This is the floor of a farm drone's centre frame, 500 a year, inside a shell that leaves 335 mm across (x) and 380 mm along (y, to the tail). From its centre, four arm clamps stand on top along the diagonals, with M4 screws 100 and 154 mm out and 26 mm to each side; at full thrust each pulls outward with 1.5 kN. Eight leg seats bear from below at x ±12 and ±61, y ±150, with M4 screws 17 mm before and behind, and 23 kg hangs on them at 1.9 g. Two stiffening channels over them share those screws and add M4 at (±70.5, ±133). A circuit board stands on press-in standoffs with 4.2 mm shanks at (±38, ±38). Pairs of 7 mm battery leads, plus and minus, their axes 7.8 mm apart along y, rise centred on (±41, 87.5), a 5 mm lead passes at (12, -92) and two of 3 mm at (90, -15). Spray mist gets in.

The clamps pull in the plate's plane, and the channels stiffen it where the legs hang, so a flat sheet is enough: 2 mm 6061-T6, laser cut and anodised against the mist. There are no bends and nothing to mill.

The outline runs out along the four diagonals just past the clamp screws, is drawn in between them at the sides, and reaches on over the leg seats fore and aft; it measures about 280 x 348 mm. Under each clamp a window 38 mm wide saves mass. At least 14 mm of plate stays on each side of it, so even if the whole 1.5 kN passed there, the stress would be 1,500 / (2 x 14 x 2) = 27 MPa, a tenth of yield.

Slots of 93 x 40 mm, fore and aft, pass the battery leads and the 5 mm lead. The 5 mm lead has room to spare, but the battery leads rise in the rear slot's round ends, only 20 - 15.0 - 3.5 = 1.5 mm from the cut edge. If they chafe there, the plate shorts the battery, so the slot's edges must be deburred and each pair must wear a braided sleeve, 0.5 mm thick, where it passes. Side openings of 34 x 56 mm take the thin pair. An 84 mm hole under the board and four small windows between the leg seats remove more metal. M4 holes are 4.5 mm.

CAD program (CadQuery, mm):

```python
"""Lower plate."""

import math
import cadquery as cq

ARM_ANGLES = (225, 315, 45, 135)  # front left, front right, rear right, rear left, seen from the nose
CLEAR = {3: 3.4, 4: 4.5, 5: 5.5}  # clearance holes
PLATE_T = 2
CLAMP_STATIONS, CLAMP_SCREW_Y = (100, 154), 26
PLATE_TIP, PLATE_NOSE, PLATE_WAIST = (166, 33), (70, 174), (124, 42)
POWER_HOLES = 76
LEAD_X = 41
LEAD_Y = 87.5
FLOOR_WELL = (92, 34, 56)
LEG_Y = 150
SADDLE_X = (12, 61)
SADDLE_SCREW = 17
BEAM_END = 70.5
BEAM_WINDOW = (30, 26, 8)


def sin(a):
    return math.sin(math.radians(a))


def cos(a):
    return math.cos(math.radians(a))


def corners(x, y):
    return [(x, y), (-x, y), (-x, -y), (x, -y)]


def on_arms(u, v):
    return [(u * cos(a) - w * sin(a), u * sin(a) + w * cos(a)) for a in ARM_ANGLES for w in (-v, v)]


def whole(quarter):
    """An outline from its front right quarter."""
    half = quarter + [(x, -y) for x, y in quarter[::-1]]
    return half + [(-x, y) for x, y in half[::-1]]


CLAMP_U = sum(CLAMP_STATIONS) / 2
CLAMP_SCREWS = [p for u in CLAMP_STATIONS for p in on_arms(u, CLAMP_SCREW_Y)]
SADDLE_PLACES = [(s * x, y) for y in (-LEG_Y, LEG_Y) for s in (-1, 1) for x in SADDLE_X]
SADDLE_SCREWS = [(x, y + s * SADDLE_SCREW) for x, y in SADDLE_PLACES for s in (-1, 1)]
PLATE_ARM = on_arms(*PLATE_TIP)[2:4]
BEAM_SCREWS = corners(BEAM_END, LEG_Y - SADDLE_SCREW)
BEAM_WINDOWS = corners(sum(SADDLE_X) / 2, LEG_Y)


def windows(places, width, height, radius):
    """Rounded rectangular cutters at the places on a workplane."""
    return places.rect(width, height).extrude(PLATE_T).edges("|Z").fillet(radius)


floor_wells = windows(cq.Workplane("XY").pushPoints([(FLOOR_WELL[0], 0), (-FLOOR_WELL[0], 0)]), *FLOOR_WELL[1:], 10)
arm_windows = windows(cq.Workplane("XY").polarArray(CLAMP_U, 45, 360, 4), 2 * 18, 2 * 19, 10)
beam_windows = windows(cq.Workplane("XY").pushPoints(BEAM_WINDOWS), *BEAM_WINDOW)

plate = (
    cq.Workplane("XY")
    .polyline(whole([(PLATE_NOSE[0], -PLATE_NOSE[1]), *PLATE_ARM, (PLATE_WAIST[0], -PLATE_WAIST[1])]))
    .close()
    .extrude(PLATE_T)
    .edges("|Z")
    .fillet(6)
    .cut(floor_wells)
    .pushPoints([(0, LEAD_Y), (0, -LEAD_Y)])
    .slot2D(2 * LEAD_X + 11, 40)
    .extrude(PLATE_T, combine="cut")
    .moveTo(0, 0)
    .circle(42)
    .extrude(PLATE_T, combine="cut")
    .cut(arm_windows)
    .cut(beam_windows)
    .pushPoints(CLAMP_SCREWS + SADDLE_SCREWS + BEAM_SCREWS)
    .circle(CLEAR[4] / 2)
    .extrude(PLATE_T, combine="cut")
    .pushPoints(corners(POWER_HOLES / 2, POWER_HOLES / 2))
    .circle(4.2 / 2)  # self-clinching standoffs M3
    .extrude(PLATE_T, combine="cut")
)

result = plate
```
